- Carries a small camera above a tilting spray head.
- Datum: the tilt axis below the head's neck; x forward, y left, z up, in mm.
- Head: a barrel of 30.5 radius along x at z 74, straight from x −28 to 39. Its neck, 50.6 across on x 0, blends in below with a 4 mm radius.
- An M3 insert sits in the barrel's left flank at x 18, z 74.
- Camera: 32 × 32, back at x 17, centre at z 129. M2 screws on 28 × 28 come from behind.
- Its lead's plug, 6 across, already stands on the barrel at x 22, up to z 117, when this part is slid on from the front. The camera is pushed down onto it afterwards.
- Camera with lens weighs about 0.03 kg; blows of 4 g.
- Sun, rain and handling.
- Make 20 a year.

The camera must stay square to the barrel on a single screw, and the shape does only part of the locating. I print a PA12 sleeve, 30 mm long and 2.6 mm thick, with 0.4 mm of play round the barrel. Its underside is cut out to clear the neck, too widely to be keyed by it: the sleeve could turn about 11° or slide back 2 mm before it met the neck, and its slot would strike the camera's plug first. So the M3 screw has to stop it from turning and from sliding either way. It draws a small pad onto the barrel, and its 3.4 mm hole leaves 0.2 mm of play, or 0.4° of turn. A blow of 4 g on the camera, 1.2 N at 55 mm above the barrel's axis, puts only 2 N on the screw. It needs thread locker, because nothing else keeps the camera upright.

The camera stands on an upright plate, 4 mm thick and 38 mm wide, with four 2.4 mm holes. Two 2.5 mm gussets with a curved front edge brace it against nodding.

The standing plug would block a closed sleeve. An 8 mm slot, open to the rear, lets the part pass with 1 mm on each side of the plug, and the upright bridges the slot above. The cheeks carry two shallow ribs each, and the rear edge has a lobe on each side of the upright.

The part in CadQuery (millimetres):

```python
"""Collar. Slides on over the head's nose, clears the neck, is held by one screw, and carries the camera. A slot, open to the rear and bridged by the bracket, passes the camera's plug."""

import math
import cadquery as cq

CLEAR = {2: 2.4, 3: 3.4, 4: 4.5, 5: 5.5, 8: 8.4}  # clearance holes
LEAD_IN = 0.5
PRINT_GAP = 0.5
WALL = 2.5  # rounds the ends of the ribs
RIGHT, LEFT = -1, 1
SIDES = (RIGHT, LEFT)
DOME_TOP = 36
HEAD_Z = 74
HEAD_R = 30.5
NECK_R, NECK_BLEND = 25.3, 4
HEAD_BOSS_D = 9
COLLAR_X, COLLAR_T, COLLAR_GAP = (11, 41), 2.6, 0.4
COLLAR_RIBS, COLLAR_RIB_D, COLLAR_RIB_H = [(24, 14, 38), (-11, 20, 38)], 6, 1.2  # on each cheek: degrees above the axis, from x to x
COLLAR_LOBE_ANGLE, COLLAR_LOBE_D, COLLAR_LOBE_L = 48, 30, 4  # its rear edge swells beside the bracket
COLLAR_SCREW_X = 18
BRACKET_X, BRACKET_W, BRACKET_TOP, GUSSET_T, GUSSET_R = (13, 17), 38, 146, 2.5, 45
CAMERA = 32
CAMERA_Z = 129
CAMERA_HOLES = 28
CAMERA_LEAD_X, COLLAR_SLOT_GAP = 22, 1  # the collar's slot clears the standing plug by this
CONNECTOR = (6, 13)
CONNECTOR_NOSE = (4, 4)
CONNECTOR_Z = CAMERA_Z - CAMERA / 2


def axis(x):
    """A point on the head's axis."""
    return (x, 0, HEAD_Z)


def cheek(r, angle, side):
    """A point (y, z) on a cheek, from the head's axis."""
    return (side * r * math.cos(math.radians(angle)), r * math.sin(math.radians(angle)))


COLLAR_R = HEAD_R + COLLAR_GAP + COLLAR_T

foot, toe = HEAD_Z + HEAD_R / 2, HEAD_Z + COLLAR_R - 5
rear, rib_r = COLLAR_X[0] - COLLAR_LOBE_L, COLLAR_R + COLLAR_RIB_H - COLLAR_RIB_D / 2

collar = (
    cq.Workplane("YZ", origin=axis(COLLAR_X[0]))
    .circle(COLLAR_R)
    .extrude(COLLAR_X[1] - COLLAR_X[0])
    .edges("%CIRCLE")
    .fillet(1.5)
)

lobe_limit = cq.Workplane("YZ", origin=axis(rear)).circle(COLLAR_R).extrude(BRACKET_X[0] - rear)
for side in SIDES:
    outward = cq.Plane(axis(rear + COLLAR_LOBE_D / 2), (1, 0, 0), (0, *cheek(1, COLLAR_LOBE_ANGLE, side)))
    lobe = (
        cq.Workplane(outward)
        .workplane(offset=NECK_R)
        .circle(COLLAR_LOBE_D / 2)
        .extrude(2 * HEAD_R - NECK_R)
        .intersect(lobe_limit)
    )
    collar = collar.union(lobe)

for angle, start, end in COLLAR_RIBS:
    ribs = (
        cq.Workplane("YZ", origin=axis(start))
        .pushPoints([cheek(rib_r, angle, side) for side in SIDES])
        .circle(COLLAR_RIB_D / 2)
        .extrude(end - start)
        .edges("%CIRCLE")
        .fillet(WALL)
    )
    collar = collar.union(ribs)

bracket = cq.Workplane("XY", origin=(BRACKET_X[0], 0, foot)).box(
    BRACKET_X[1] - BRACKET_X[0], BRACKET_W, BRACKET_TOP - foot, centered=(False, True, False)
)
gusset = (
    cq.Workplane("XZ")
    .workplane(offset=BRACKET_W / 2)
    .moveTo(COLLAR_X[1] - 2, toe)
    .lineTo(COLLAR_X[1] - 2, foot)
    .lineTo(BRACKET_X[0], foot)
    .lineTo(BRACKET_X[0], BRACKET_TOP)
    .lineTo(BRACKET_X[1] + 2, BRACKET_TOP)
    .radiusArc((COLLAR_X[1] - 2, toe), -GUSSET_R)
    .close()
    .extrude(-GUSSET_T)
)
collar = collar.union(bracket).union(gusset).union(gusset.mirror("XZ"))

bore = HEAD_R + COLLAR_GAP
inside = [(-COLLAR_LOBE_L, 0), (-COLLAR_LOBE_L, bore + LEAD_IN), (0, bore + LEAD_IN), (LEAD_IN, bore), (COLLAR_X[1], bore), (COLLAR_X[1], 0)]
collar = collar.cut(
    cq.Workplane("XY", origin=axis(COLLAR_X[0])).polyline(inside).close().revolve(360, (0, 0), (1, 0))
)

# the screw draws this pad onto the head
pad = (
    cq.Workplane("XZ", origin=(COLLAR_SCREW_X, HEAD_R, HEAD_Z))
    .circle(HEAD_BOSS_D / 2)
    .extrude(-(COLLAR_R - 1 - HEAD_R))
)
neck = (
    cq.Workplane("XY", origin=(0, 0, DOME_TOP))
    .circle(NECK_R + NECK_BLEND + PRINT_GAP)
    .extrude(HEAD_Z - 7 - DOME_TOP)
)
camera_holes = (
    cq.Workplane("YZ", origin=(BRACKET_X[0], 0, CAMERA_Z))
    .rarray(CAMERA_HOLES, CAMERA_HOLES, 2, 2)
    .circle(CLEAR[2] / 2)
    .extrude(BRACKET_X[1] - BRACKET_X[0])
)
screw_hole = cq.Workplane("XZ", origin=axis(COLLAR_SCREW_X)).circle(CLEAR[3] / 2).extrude(-(COLLAR_R + 1))
slot_w = CONNECTOR[0] + 2 * COLLAR_SLOT_GAP
slot = (
    cq.Workplane("XY", origin=axis(rear))
    .slot2D(2 * (CAMERA_LEAD_X - rear) + slot_w, slot_w)
    .extrude(CONNECTOR_Z + CONNECTOR_NOSE[1] + COLLAR_SLOT_GAP - HEAD_Z)
)

result = collar.union(pad).cut(neck).cut(camera_holes).cut(screw_hole).cut(slot)
```
